A two-channel power converter sheds up to 900 W into one water-cooled plate; design that plate. Origin: midway between the two transformers, at the underside; mm.

- Rests on six standoffs, M4 screws from above: (-60, ±35), (70, ±35), (30, ±155).
- Parts sit on a flat top at z = 15.
- Transformers, 26.5 x 92, at (0, ±125); M4 clamp posts at (0, ±73) and (0, ±177).
- Transistors, M3: x = 63, y = ±85.5, ±104.5, ±145.5, ±164.5.
- High-voltage rectifiers, M3: x = -65, y = ±67, ±99, ±109, ±141, ±151, ±183.
- Mains rectifier (30, 0) and thermal switch (30, 56), M4; resistor, M3, (33, -21.5) and (33, -86.5).
- Water tube, 10 mm outside, axis at z = 5: legs at x = 10 and 50 entering from -y, joined by a half circle about (30, 159).
- Neighbouring boards begin at x = -93 and 84. A contactor, which stands beside the plate's full thickness, begins at x = -81, from y = -32.5 to 12.5.
- The thermal switch trips at 70 °C; water arrives at up to 30 °C.
- 400 a year.

Heat has to spread from scattered parts to two tube legs, and 28 fasteners need sound threads. 6061-T6 does both. The plate, 160 x 380 x 15 mm, is sawn from flat bar, then milled, drilled and tapped.

The tube lies in a groove open to the underside, so it takes nothing from the seats on top. The groove is 10.4 mm wide with a round bottom that follows the tube, leaving 0.2 mm for heat-conducting epoxy. Over the upper half of 761 mm of tube, at 1 W/mK, 900 W costs 900 x 0.0002 / 0.012 = 15 K, which fits between 30 °C water and the 70 °C trip. Above the groove 4.8 mm of metal remains.

All holes go right through, which makes drilling and tapping simple. The closest to the groove are the clamp-post threads, with 2.8 mm between. At the half circle the plate runs 5.8 mm past the groove, so the loop is fully backed by metal.

CAD program (build123d, mm):

```python
"""Cold plate. The tube's axis lies at z = 0; the brief's origin is at (55, 49, -5) here."""

from build123d import *

def row(count, pitch):
    return [(i - (count - 1) / 2) * pitch for i in range(count)]


def around(centres, offsets):
    return [(a + u, b + v) for a, b in centres for u, v in offsets]


W = 504
VENTS = (184, -86)
MIDDLE = sum(VENTS) / 2
LANES = (MIDDLE + 125, MIDDLE - 125)  # middle of each channel
PORTS = (196, 226)
FITTING_L = 28
FITTING_PROUD = 6
TUBE_D = 10
TUBE_R = 20
SOCKET_DEPTH = 10
PLATE_X, PLATE_W, PLATE_L, PLATE_T, LOOP_X, GROOVE_D = 55, 160, 380, 15, 85, 10.4
TUBE_END, TUBE_CROSS, TUBE_TURN = -W / 2 - FITTING_PROUD + FITTING_L - SOCKET_DEPTH, (-198, -172), 228
M4_CLEAR = 4.5
CORE_X = 55
CLAMP_SPAN = 104
LEGS = (-30, 30)
LEG_HALF = 9.5
FET_X = 118
FET_ROW = [leg + s * LEG_HALF for leg in LEGS for s in (-1, 1)]
FETS = [(FET_X, lane + y) for lane in LANES for y in FET_ROW]
RECTIFIER_AT, THERMOSTAT_AT, RESISTOR_AT = (LOOP_X, MIDDLE), (LOOP_X, 105), (88, -5)
STACK_X = -10
STACK_ROW = row(3, -42)
STACK_FEET = [(0, -16), (0, 16)]
STACKS = [(STACK_X, lane + y) for lane in LANES for y in STACK_ROW]
STACK_SCREWS = around(STACKS, STACK_FEET)
RESISTOR_FEET = [(0, -32.5), (0, 32.5)]
RESISTOR_SCREWS = around([RESISTOR_AT], RESISTOR_FEET)
CLAMP_SCREWS = [(CORE_X, y + s * CLAMP_SPAN / 2) for y in LANES for s in (-1, 1)]
PLATE_SCREWS = around([(LOOP_X, MIDDLE)], [(x, y) for x in (-90, 40) for y in (-35, 35)] + [(0, -155), (0, 155)])
UP = (Align.CENTER, Align.CENTER, Align.MIN)
PLATE_TAPS = {3: FETS + RESISTOR_SCREWS + STACK_SCREWS, 4: CLAMP_SCREWS + [RECTIFIER_AT, THERMOSTAT_AT]}
TUBE_PATH = [(PORTS[0], TUBE_END), (PORTS[0], TUBE_CROSS[0]), (LOOP_X - TUBE_R, TUBE_CROSS[0]), (LOOP_X - TUBE_R, TUBE_TURN),
             (LOOP_X + TUBE_R, TUBE_TURN), (LOOP_X + TUBE_R, TUBE_CROSS[1]), (PORTS[1], TUBE_CROSS[1]), (PORTS[1], TUBE_END)]


def tube_path():
    """Centre line of the water tube: two legs, joined by a half circle."""
    out, back = [(x, TUBE_TURN - TUBE_R) for x, _ in TUBE_PATH[3:5]]
    with BuildLine() as path:
        FilletPolyline(*TUBE_PATH[:3], out, radius=TUBE_R)
        ThreePointArc(out, (LOOP_X, TUBE_TURN), back)
        FilletPolyline(back, *TUBE_PATH[5:], radius=TUBE_R)
    return path.wire()


path = tube_path()
with BuildPart() as part:
    with Locations((PLATE_X, MIDDLE, -TUBE_D / 2)):
        Box(PLATE_W, PLATE_L, PLATE_T, align=UP)
    with BuildSketch(Plane.XZ.offset(-TUBE_END)):
        with Locations((PORTS[0], -GROOVE_D / 2)):
            SlotOverall(2 * GROOVE_D, GROOVE_D, rotation=90)
    sweep(path=path, mode=Mode.SUBTRACT)
    for d, places in {**PLATE_TAPS, M4_CLEAR: PLATE_SCREWS}.items():
        with Locations(places):
            Hole(d / 2)

result = part.part
```
